A cleaning robot needs a cover for its top and upper front, 300 a year, wiped down with detergent. From the floor point under its emergency stop (x left, y back, z up), the cover's top lies at z 1184 and its edges keep 1.5 mm seams: to the front cover from z 746 in the middle to 772 at x ±144 and on from y -318, z 772 to y 61, z 948, to the side covers from there up to y 275, z 1019 (skin about 243 out), and to the rear cover at y 275. A steel arch with cushions at z 1180 and M4 threads at x ±90, y 31 takes the hand's blow on the stop button (22.5 mm hole); a 60 mm filler grommet sits at x -58, y -48, a 22 mm power button at y -240, a tank's lid needs an opening 310 wide behind y 52, and two cameras look out through 54 x 30 mm at z 1063 and, 30 degrees downward, 58 x 20 mm at z 994.

For 300 large covers a year I vacuum-form ABS over a one-sided tool and trim it on a router. The hood's skin of about 0.6 m² is drawn from about 0.34 m² of sheet, so the 4 mm wall takes 7 mm sheet (7 x 0.34 / 0.6 = 4.0). The hot sheet is blown up before the tool goes in, so that it thins evenly. The part must leave that tool, and the robot, in one direction. Straight up would catch in the hollow that the lower camera needs, so it is formed on a slant and comes off forward and up.

The lower camera can't see the floor through a front that faces ahead. I sink a scoop into the front, whose upper face is square to that camera's view, and round its rim with 10 mm so that the sheet draws in without tearing.

Two countersunk M4 screws go into the arch. Its cushions lie 4 mm under the top, one wall thickness, so a blow on the button goes into steel and not through the edges. The tank's opening is a notch, open to the rear, which lets the hood slide off past the tank. Button holes, filler hole and windows are cut after forming.

The model, in CadQuery:

```python
"""Hood."""

import math
import cadquery as cq

WALL, SEAM = 4, 1.5
BODY_TOP = 1184
BODY = [(235, -378, 254, 26, 70, 299, 130, 291, 393, 56),
        (420, -372, 247, 27, 74, 293, 130, 280, 388, 56),
        (570, -361, 233, 28, 84, 287, 130, 269, 384, 58),
        (750, -339, 200, 26, 92, 281, 130, 258, 378, 62),
        (900, -316, 170, 22, 78, 274, 130, 247, 371, 66),
        (1030, -295, 144, 18, 58, 262, 130, 233, 359, 70),
        (1100, -283, 130, 16, 50, 248, 125, 220, 344, 76),
        (1136, -270, 121, 16, 48, 234, 120, 209, 324, 78),
        (1158, -241, 116, 16, 48, 214, 115, 193, 292, 76),
        (1174, -174, 114, 16, 48, 186, 100, 168, 246, 68),
        (BODY_TOP, -84, 100, 14, 44, 144, 70, 128, 192, 54)]
TAIL_SAG = 12  # crown of the back
HOOD_LINE = [(-318, 772), (-292, 790), (-239, 820), (-158, 856), (-73, 893), (16, 930), (112, 967), (222, 1005), (275, 1019)]  # y, z of the hood's edge
HOOD_REAR = HOOD_LINE[-1][0]
CHIN_Z, CHIN_RISE, CHIN_HALF = 746, 26, 144  # the hood's edge across the front is a parabola
SCOOP_TOP, SCOOP_END = (-299, 1009), (-338, 770)  # y, z of the camera scoop's ends
SCOOP_HALF, SCOOP_BROW, SCOOP_LOOK, SCOOP_R = 84, 36, 30, 10
WINDOW_Z = 1063
WINDOW = (54, 30)
SCOOP_WINDOW = (58, 20)
LID_NOTCH = (155, 52)  # half width and front of the tank's opening in the hood
STOP_HOLE, POWER_Y, POWER_HOLE = 22.5, -240, 22  # IEC 60947 panel hole
HOOD_SCREW = (90, 31)
CAP_AT = (-58, -48)
CAP_D = 60
X = cq.Vector(1, 0, 0)
SIDES = (1, -1)


def block(x0, x1, y0, y1, z0, z1):
    return cq.Workplane(origin=((x0 + x1) / 2, (y0 + y1) / 2, (z0 + z1) / 2)).box(x1 - x0, y1 - y0, z1 - z0)


def half_space(origin, normal, inset=0):
    """All that lies on the normal's side of a plane, which is first moved back by inset."""
    return cq.Workplane(cq.Plane(origin, None, normal)).workplane(offset=-inset).rect(4000, 4000).extrude(2000)


def tilted(angle):
    """The direction that leans from +z toward -y."""
    return cq.Vector(0, -math.sin(math.radians(angle)), math.cos(math.radians(angle)))


def body_outline(row):
    """Half of the body's outline from the nose to the tail: front, corner, side, corner, back."""
    z, front, nose, sag, nose_r, half, waist, tail, rear, tail_r = row
    knees = [cq.Vector(0.45 * nose, front, z), cq.Vector(nose, front + sag, z), cq.Vector(half, waist, z), cq.Vector(tail, rear - TAIL_SAG, z), cq.Vector(0.45 * tail, rear, z)]
    off = lambda k, to, d: knees[k] + (knees[to] - knees[k]).normalized() * d
    ends = [cq.Vector(0, front, z), off(1, 0, min(nose_r, nose / 2)), off(1, 2, nose_r), off(3, 2, tail_r), off(3, 4, min(tail_r, tail / 2)), cq.Vector(0, rear, z)]
    arcs = zip(ends, knees, ends[1:], (4, 6, 8, 6, 4))
    return [a * (1 - t) ** 2 + k * (2 * t * (1 - t)) + b * (t * t) for a, k, b, n in arcs for t in (i / n for i in range(n))] + ends[-1:]


def even_rows(rows, count):
    """Rows at even steps on curves that never overshoot the given ones."""
    steps = [math.hypot(b[0] - a[0], max(abs(b[i] - a[i]) for i in (1, 5, 8))) for a, b in zip(rows, rows[1:])]
    rates = [[(v - u) / h for u, v in zip(a, b)] for a, b, h in zip(rows, rows[1:], steps)]
    slopes = [rates[0], *([2 * p * q / (p + q) if p * q > 0 else 0 for p, q in zip(a, b)] for a, b in zip(rates, rates[1:])), rates[-1]]
    out = []
    for i in range(count):
        s, k = i * sum(steps) / (count - 1), 0
        while k < len(steps) - 1 and s > steps[k]:
            s, k = s - steps[k], k + 1
        t, h = s / steps[k], steps[k]
        out.append([(1 + 2 * t) * (1 - t) ** 2 * a + t * (1 - t) ** 2 * h * p + t * t * (3 - 2 * t) * b + t * t * (t - 1) * h * q for a, b, p, q in zip(rows[k], rows[k + 1], slopes[k], slopes[k + 1])])
    return out


def body(inset=0):
    """The body's shape, or the room that lies inset under its skin."""
    halves = [body_outline(row)[::-1] for row in even_rows(BODY, 34)]
    rings = [half + [cq.Vector(-p.x, p.y, p.z) for p in half[-2:0:-1]] for half in halves]
    count, middle, sections = len(rings[0]), rings[len(rings) // 2], []
    run = [sum((middle[(j + 1) % count] - middle[j]).Length for j in range(k)) for k in range(count + 1)]
    for i, ring in enumerate(rings):
        below, above, points = rings[max(i - 1, 0)], rings[min(i + 1, len(rings) - 1)], []
        for j, p in enumerate(ring):
            ahead, behind = ring[(j + 1) % count] - p, p - ring[j - 1]
            along = ahead.normalized() * behind.Length + behind.normalized() * ahead.Length
            q = p - (above[j] - below[j]).cross(along).normalized() * inset
            points.append(cq.Vector(q.x, q.y, p.z - inset if i in (0, len(rings) - 1) else q.z))
        sections.append(cq.Wire.assembleEdges([cq.Edge.makeSpline(points + points[:1], tangents=[X, X], parameters=run, scale=False)]))
    return cq.Solid.makeLoft(sections)


def largest(faces):
    return max(faces, key=lambda face: face.Area())


def skin_at(start, end):
    """The plane that touches the body where a line from inside leaves it."""
    form = body()
    inside = cq.Edge.makeLine(cq.Vector(*start), cq.Vector(*end)).intersect(form)
    point = max((v.Center() for v in inside.Vertices()), key=lambda p: (p - cq.Vector(*start)).Length)
    return cq.Plane(point, X, largest(form.Faces()).normalAt(point))


BROW = cq.Plane(cq.Vector(0, *SCOOP_TOP) - tilted(SCOOP_LOOK) * (SCOOP_BROW / 2), X, tilted(90 + SCOOP_LOOK))


def scoop(inset=0):
    """The hollow under the hood's brow, through which the lower camera sees the floor."""
    knee = BROW.toWorldCoords((0, -SCOOP_BROW / 2))
    down = (cq.Vector(0, *SCOOP_END) - knee).normalized()
    back = cq.Vector(0, down.z, -down.y)
    hollow = (
        block(-2 * SCOOP_HALF, 2 * SCOOP_HALF, SCOOP_TOP[0] - 95 - inset, SCOOP_TOP[0] + 40, SCOOP_END[1] - 50 - inset, SCOOP_TOP[1] + 70 + inset)
        .intersect(half_space(knee, back, inset))
        .intersect(half_space(BROW.origin, BROW.zDir, inset))
    )
    for side in SIDES:
        hollow = hollow.intersect(half_space(knee + X * (side * SCOOP_HALF), back - X * (side * 0.9) - down * 0.09, inset))
    return (
        hollow.edges()
        .filter(lambda e: e.Center().y > SCOOP_TOP[0] - 70 and e.Center().z > SCOOP_END[1] and abs(e.Center().x) < 2 * SCOOP_HALF - 1)
        .fillet(8 + inset)
    )


def hood_form(inset=0):
    form = cq.Workplane(obj=body(inset)).cut(scoop(inset))
    rim = largest(form.faces().vals()).innerWires()[0]
    return form.newObject(rim.Edges()).fillet(SCOOP_R - inset)


def above_hood_line(shift):
    """Seen from the side: all above the hood's edge. At the front it runs out into what is trimmed off."""
    line = [(y, z + shift) for y, z in HOOD_LINE]
    return (
        cq.Workplane("YZ", origin=(-320, 0, 0))
        .spline(line)
        .lineTo(450, line[-1][1])
        .lineTo(450, 1250)
        .lineTo(-450, 1250)
        .lineTo(-450, 700)
        .lineTo(-365, 700)
        .close()
        .extrude(640)
        .edges("|X")
        .edges(cq.selectors.NearestToPointSelector((0, *line[0])))
        .fillet(10)
    )


def above_chin(shift):
    """Seen from the front: all above the hood's edge. At the corners it runs out into what is trimmed off."""
    top = CHIN_Z + CHIN_RISE + shift
    lead = top + 10
    return (
        cq.Workplane("XZ", origin=(0, 450, 0))
        .bezier([(-CHIN_HALF, top), (0, top - 2 * CHIN_RISE), (CHIN_HALF, top)])
        .lineTo(320, lead)
        .lineTo(320, 1250)
        .lineTo(-320, 1250)
        .lineTo(-320, lead)
        .close()
        .extrude(900)
        .edges("|Y")
        .edges("<Z")
        .fillet(10)
    )


def lid_notch():
    """The opening for the tank's top."""
    return block(-LID_NOTCH[0], LID_NOTCH[0], LID_NOTCH[1], 420, BODY_TOP - 100, BODY_TOP + 100).edges("|Z").fillet(12)


hood = (
    hood_form()
    .intersect(above_hood_line(SEAM / 2))
    .intersect(above_chin(SEAM / 2))
    .intersect(half_space(cq.Vector(0, HOOD_REAR, 0), cq.Vector(0, -1, 0)))
    .cut(hood_form(WALL))
    .cut(lid_notch())
)
for size, z in ((WINDOW, WINDOW_Z), (SCOOP_WINDOW, BROW.origin.z + 1)):
    hood = hood.cut(cq.Workplane("XZ", origin=(0, -200, z)).rect(*size).extrude(120).edges("|Y").fillet(4))

hood = (
    hood.copyWorkplane(cq.Workplane("XY", origin=(0, 0, BODY_TOP)))
    .pushPoints([(0, 0)])
    .hole(STOP_HOLE, 20)
    .pushPoints([CAP_AT])
    .hole(CAP_D, 20)  # filler
    .pushPoints([(side * HOOD_SCREW[0], HOOD_SCREW[1]) for side in SIDES])
    .cskHole(4.5, 2 * 1.12 * 4, 90, depth=10)  # ISO 10642 screws
)

power_place = skin_at((0, POWER_Y, 900), (0, POWER_Y, 1250))
hood = hood.cut(cq.Workplane(power_place).circle(POWER_HOLE / 2).extrude(10, both=True))

result = hood
```
